- Holds a plastic body shell 25 mm away from the hip plate of an exoskeleton.
- The plate is 8 mm aluminium with a 6.6 mm hole. An M6 x 35 screw comes through it from outside.
- The shell's wall is 3 mm thick and has a 12.2 mm hole.
- The nut is put in from inside the shell. Its disc is 24 mm across, and its barrel, 12 mm across and 12 long, passes through the wall.
- The screw's clamping force must not rest on plastic, which would creep and let it go slack.
- Sideways load from the hip drive: about 400 N.
- In view, wiped with disinfectant. Four a year.

If the spacer were a plain tube, the nut would squeeze the shell against it and the preload would fade as the plastic crept. So the nut's barrel has to land on metal. It is 12 mm long and the wall takes 3, which leaves 9 mm beyond the shell. I bore a socket 12.2 mm across and 8.9 mm deep in that end, and the barrel bottoms in it. The screw then clamps nut, spacer and plate, and the shell is only held between two faces.

The 0.1 mm is left off for the wall's sake. A socket the full 9 mm deep would do only if the wall were no thicker than 3.0 mm. At 3.1 mm the disc would meet the shell 0.1 mm before the barrel landed. Squeezing the plastic that far would take about 15 kN (300 mm² at its yield of some 50 MPa), and an M6 screw of class 8.8 gives about 9 kN, so the preload would rest on plastic after all. Before the socket is bored, the wall must be measured at its hole, and the depth made the barrel's length less the wall, less 0.1 mm: 8.9 mm for a wall of 3.0 mm, which the model below has. The shell is left 0.1 mm of play between the disc and the spacer, and each spacer stays with the hole that it was bored for.

The rest of the bore is 6.6 mm, clearance for M6. The outside is 24 mm, the same as the nut's disc, so the plastic is backed evenly on both sides and the 400 N has a broad foot on the plate.

It is turned from 6061-T6 bar, with 0.5 mm chamfers at the rims, and painted white on the outside only. Both end faces and the bore are masked, because paint under the screw's force would creep too.

The part in FreeCAD (millimetres):

```python
"""Spacer 25 mm."""

import FreeCAD as App
import Part
from FreeCAD import Vector

CLEAR = {3: 3.4, 4: 4.5, 5: 5.5, 6: 6.6, 8: 9}
LEAD_IN = 0.5
WALL = 3            # nominal; the socket is bored to the wall measured at its hole
SPACER_D = 24
BARREL_NUT_L = 12
BARREL_HOLE = 12.2
WALL_PLAY = 0.1     # the barrel bottoms this far before the disc meets the shell


def spacer_profile(length, wall):
    """From the shell; the backing nut's barrel bottoms in it."""
    bore, socket, rim, deep, c = CLEAR[6] / 2, BARREL_HOLE / 2, SPACER_D / 2, BARREL_NUT_L - wall - WALL_PLAY, LEAD_IN
    return [(socket, 0), (rim - c, 0), (rim, c), (rim, length - c), (rim - c, length), (bore, length), (bore, deep), (socket, deep)]


profile = spacer_profile(25, WALL)

points = [Vector(r, 0, z) for r, z in profile]
face = Part.Face(Part.makePolygon(points + points[:1]))
result = face.revolve(Vector(0, 0, 0), Vector(0, 0, 1), 360)

Part.show(result)
```
